- Job: clamps the fixed axle of a delivery robot's hub motor into the slot of its suspension slider, from below.
- Datum: the middle of the axle's lower flat, x along the axle toward the wheel.
- Axle: 15 mm across, with two level flats 12 mm apart, each 9 mm wide. It lies along the slider's whole 32 mm.
- Slider leg: aluminium, 32 mm in x and 46 in y. Its lower face is 0.3 mm above the datum. It has four M6 threads, 13 mm deep, at x ±8, y ±15, for screws tightened to 4 N m.
- Load: the motor's peak torque of 12 N m about the axle must not rock it.
- Room: the cap rises and falls through a floor window that reaches from x -20 to +30 and y ±27.
- Indoors, near wet floors.
- 6,000 a year.

The cap must press on the axle's flat and never seat on the leg, so it is a plain flat block and the 0.3 mm gap stays open. Four M6 screws at 4 N m give about 3.3 kN each, 13.3 kN in all. Over a flat 9 mm wide that resists 13.3 kN x 9/6 = 20 N m before the axle rocks, against 12.

This clamping force sets the thickness. Half of it, 6.67 kN, bends the cap over 12.8 mm from the screws to the flat: 85 N m on a section of 32 x 10 mm, or 159 MPa. At 8 mm it would be 249 MPa, over the steel's 235.

The outline is 32 x 48 mm with R3 corners, which leaves 3 mm to the window at each end. It is laser cut from S235 plate. The 6.6 mm holes are narrower than the plate is thick, so they are drilled in a jig. Tumbling breaks the edges, and zinc keeps off rust.

CAD program (OpenSCAD, mm):

```openscad
// Axle cap. Its underside lies on z = 0; the brief's datum is the middle of its top, at z = 10.

$fn = 96;
eps = 0.01;

CLEAR_6 = 6.6;  // clearance hole, ISO 273

function two(x, y) = [[-x, y], [x, y]];
function four(x, y) = concat(two(x, -y), two(x, y));

SLIDER_T = 32;
LEG_W = 46;
CAP_HOLES = four(8, 15);
CAP_T = 10;
CORNER_R = 3;

// Round holes through the cap.
module cut(d, places) {
    for (p = places)
        translate([p[0], p[1], -eps])
            cylinder(d = d, h = CAP_T + 2 * eps);
}

difference() {
    linear_extrude(height = CAP_T)
        offset(r = CORNER_R)
            square([SLIDER_T - 2 * CORNER_R, LEG_W + 2 - 2 * CORNER_R], center = true);
    cut(CLEAR_6, CAP_HOLES);
}
```
